We need a closure for the slots of a small 380 V motor stator. It keeps the wires in and insulates them from the iron at the slot mouth. A rotor turns at about 18,000 rpm only 0.35 mm inside the stator bore, so no wire may come through.

Sizes are from the motor axis. The bore is at 25 mm radius, and the slot proper starts at 25.8 mm, behind two tooth tips with a 2 mm opening between them. A 0.2 mm paper liner covers the slot's sides and floor but leaves this inner end open. Between the liner's legs the slot is 4.4 mm wide at 25.8 mm, and each side leans outward by 7.5 degrees.

The iron is 100 mm long, and the liner stands out 3 mm at each end. The closure is drawn in lengthwise together with the coils of 0.71 mm enamelled wire, then varnished and baked. There are 24 slots a motor, so 48,000 pieces a year.

The piece has to insulate, survive the varnish oven and the heat of the winding, and be stiff enough to be drawn in over 100 mm. Aramid paper 0.3 mm thick does this. It is die-cut as a strip and folded into a channel, which is far stiffer than a flat strip.

The channel's base lies against the tooth tips. It is 4.4 mm wide over a 2 mm opening, so it reaches 1.2 mm past each edge, and the wires cannot push it through.

Its legs are 2.5 mm high and lean with the slot sides. They lie inside the liner's legs, so the two papers overlap and no wire sees iron at the corner. The folds have a 0.6 mm outside radius, because a sharp crease would weaken the paper.

The length is 106 mm, level with the liner, so the insulation continues 3 mm past the iron at both ends, where the wires turn.

CAD program (OpenSCAD, mm):

```openscad
// Slot wedge. Its legs lap the liner, so that no wire sees iron.

$fn = 96;

STACK_L = 100;
SLOTS = 24;
SLOT_TOP = 25.8;
TOOTH = 2;
LINER_T = 0.2;
WEDGE_T = 0.3;
WEDGE_R = 0.6;
WEDGE_LEG = 2.5;
CUFF = 3;
WEDGE_END = SLOT_TOP + WEDGE_LEG;
LINER_L = STACK_L + 2 * CUFF;
eps = 0.01;

// The flank of a parallel-sided stator tooth.
function slot_side(top, floor, inset) =
    let (half = 180 / SLOTS)
    [for (x = [top, floor]) [x, x * tan(half) - (TOOTH / 2 + inset) / cos(half)]];

module wedge_section(inset = 0, end = WEDGE_END) {
    // Both skins of the wedge round their corners about the same centres.
    centre = slot_side(SLOT_TOP + WEDGE_R, end, LINER_T + WEDGE_R)[0];
    side = slot_side(SLOT_TOP + WEDGE_R, end, LINER_T + inset);
    hull() {
        for (s = [-1, 1])
            translate([centre[0], s * centre[1]])
                circle(r = WEDGE_R - inset);
        polygon([
            [side[0][0], -side[0][1]],
            [side[1][0], -side[1][1]],
            side[1],
            side[0]
        ]);
    }
}

linear_extrude(height = LINER_L)
    difference() {
        wedge_section();
        wedge_section(WEDGE_T, WEDGE_END + eps);
    }
```
